A gripper's pressing plate bends too easily, and one stiffener is wanted along each of its side edges. The plate is S355 sheet, 456 wide, 361 high and 3.04 mm thick. Measured from its top edge, an angle bar holds it firmly down to 73 mm. Cartons push it backward with 630 N, at worst 356 mm down, about 1.9 million times a year. Between 221 and 341 mm down the plate steps back by 14 mm, which forms a pocket that is open at both sides. Air fittings already stand 66 mm behind the carton face, so that much depth is free. Hands get near these edges when cups are changed. 200 are needed a year.

The worst push bends the plate with 630 × 0.283 = 178 N m. Alone, the sheet would see about 254 MPa and give way by some 22 mm. Depth is what it lacks, so I stand a flat strip on edge at each side.

The strip is 26 mm deep, measured from the carton face, and as long as the plate. Together, plate and two ribs are about 27 times as stiff as the flat sheet. The deflection drops below 1 mm, and the rib's outer edge sees about 145 MPa. The depth also covers the pocket, which with the sheet goes back 17 mm: the rib closes its open end and passes 9 mm behind it without a break.

I cut it from the same 3.04 mm S355 sheet as the plate, which suits welding. Both outer corners are cut off by 10 mm and rounded, and the edges brushed, since hands pass here. Powder coating follows the welding.

CAD program (build123d, mm):

```python
"""Plate rib, lying flat: x points toward the carton, y up.

The plate's top edge is at y = -107 and its carton face at x = -213.96; PLATE_X is its back, outside the pocket.
"""

from build123d import *

BRUSH_BREAK = 0.25
SHEET = 3.04
PLATE_X = -217
PLATE_TOP = -107
PLATE_UNDER = -468
RIB_DEPTH = 26


def outline(corners):
    """A sketch through corners (x, y, radius)."""
    with BuildSketch() as sketch:
        with BuildLine():
            Polyline(*[corner[:2] for corner in corners], close=True)
        make_face()
        for x, y, radius in corners:
            if radius:
                fillet(sketch.vertices().sort_by_distance((x, y, 0))[0], radius)
    return sketch.sketch


def cut_plate(sketch, thickness, edge=BRUSH_BREAK):
    """A flat piece, with both edges of its outline broken."""
    with BuildPart() as plate:
        extrude(sketch, thickness, dir=(0, 0, 1))
        chamfer([side for face in plate.faces().filter_by(Plane.XY) for side in face.outer_wire().edges()], edge)
    return plate.part


inner, outer = PLATE_X + SHEET, PLATE_X + SHEET - RIB_DEPTH
with BuildPart() as rib:
    add(cut_plate(outline([(inner, PLATE_UNDER, 0), (inner, PLATE_TOP, 0), (outer + 10, PLATE_TOP, 2), (outer, PLATE_TOP - 10, 2), (outer, PLATE_UNDER + 10, 2), (outer + 10, PLATE_UNDER, 2)]), SHEET))

result = rib.part
```
